- Holds down a sliding end stop in an open trough on a robot's base.
- Datum: the middle line of the slider's nose, along the trough, and the middle of the trough's length, at the level of its machined top.
- The slider has a rail along one side, 32 to 60 mm from the middle line and 1.5 mm under the top. The trough's opening ends at 63 mm; beyond it lies a flat land of cast iron, out to about 110 mm.
- Five M16 threads in the land, 82 mm from the middle line, 44 mm apart, the third at mid-length.
- The slider's nose stands up through the opening, to 24 mm from the middle line, and must pass freely.
- In a full-speed crash the rail's rear end lifts with about 100 kN, somewhere between 12 and 62 mm to either side of mid-length.
- Dusty hall. Make 100 a year.

This is a clamp plate that sees its load once, in a crash. A flat bar with holes does the job, so it is laser cut from 20 mm S355 and painted, with no machining.

It is 80 mm wide and reaches from 28 to 108 mm off the middle line. That covers the rail's whole width and stays 4 mm clear of the nose. At 230 mm long it lies over the rail's lifting end wherever the slider stops.

The 100 kN acts about 24 mm inside the edge of the screw heads: 2.4 kN m. Spread over some 120 mm of plate, 20 mm thick, this is 300 MPa, close to the yield of 345 at this thickness, so the cover may take a slight set and is checked after a crash. Prying on the outer edge raises the pull on the screws to about 240 kN, shared mainly by the three nearest. Their preload is about 100 kN each.

The model, in build123d:

```python
"""Swing stop cover. The origin is the middle of its underside, 68 mm off the middle line of the slider's nose; x points away from the nose."""

from typing import NamedTuple
from build123d import *

STOCK = 4  # on cast faces that are machined
LEAD_IN = 0.8
PITCH = {3: 0.5, 4: 0.7, 5: 0.8, 6: 1, 8: 1.25, 10: 1.5, 12: 1.75, 16: 2, 20: 2.5}
TAP_DRILL = {3: 2.5, 4: 3.3, 5: 4.2, 6: 5, 8: 6.8, 10: 8.5, 12: 10.2, 16: 14, 20: 17.5}
CLEARANCE = {3: 3.4, 4: 4.5, 5: 5.5, 6: 6.6, 8: 9, 10: 11, 12: 13.5, 16: 17.5, 20: 22}
SPOT_FACE = {4: 8, 5: 10, 6: 11, 8: 15, 10: 18, 12: 22, 16: 28, 20: 33}


def up(x, y, z):
    return Plane((x, y, z), (1, 0, 0), (0, 0, 1))


CENTRE = ((0, 0),)


class Bore(NamedTuple):
    """A round cut from `stock` above a face to `depth` under it. With no depth it only faces."""
    at: Plane
    d: float
    depth: float = 0
    cored: float = 0  # what is open before the cut
    stock: float = STOCK
    fit: bool = False  # H7, with a lead-in
    spigot: float = 0  # what is left standing in the middle
    points: tuple = CENTRE
    lead_in: float = LEAD_IN


class Holes(NamedTuple):
    at: Plane
    points: tuple
    d: float
    depth: float
    thread: float = 0  # tapped so deep; d is then the thread's size
    reamed: bool = False
    fine: float = 0  # the pitch, if not coarse

    @property
    def drill(self):
        return self.d - self.fine if self.fine or not self.thread else TAP_DRILL[self.d]


class Screws(NamedTuple):
    """A set of screws whose heads bear on `at`, and whose threads begin `grip` under it."""
    at: Plane
    points: tuple
    d: int
    length: int
    grip: float
    standard: str = "ISO4762"

    @property
    def name(self):
        return f"{self.standard} M{self.d}x{self.length}"

    def on(self, plane):
        return self._replace(at=Plane(plane.location * self.at.location))

    def through(self, sunk=0):
        return Holes(self.at.offset(sunk), self.points, CLEARANCE[self.d], sunk + self.grip + STOCK + 1)

    def tapped(self, wall=0):
        """Blind, or right through a wall."""
        thread = round(max(self.length - self.grip, wall + 1) + 2 * PITCH[self.d])
        return Holes(self.at.offset(-self.grip), self.points, self.d, thread + round(3 * PITCH[self.d]), thread)

    def seats(self, sunk=STOCK):
        return Bore(self.at, SPOT_FACE[self.d], stock=sunk, points=self.points)

    def places(self, *frames):
        return [frame * self.at.location * Pos(*point) for frame in frames for point in self.points]


TROUGH_COVER = (80, 230, 20)
TROUGH_SCREWS = Screws(up(0, 0, TROUGH_COVER[2]), tuple((14, 44 * k) for k in range(-2, 3)), 16, 50, TROUGH_COVER[2])


def plate_blank(size, corner, screws, window=None):
    with BuildSketch() as blank:
        RectangleRounded(*size[:2], corner)
        if window:
            RectangleRounded(*window, mode=Mode.SUBTRACT)
        with Locations(*screws.points):
            Circle(CLEARANCE[screws.d] / 2, mode=Mode.SUBTRACT)
    return blank.sketch


def trough_cover_blank():
    return plate_blank(TROUGH_COVER, 10, TROUGH_SCREWS)


with BuildPart() as cover:
    extrude(trough_cover_blank(), TROUGH_COVER[2])

result = cover.part
```
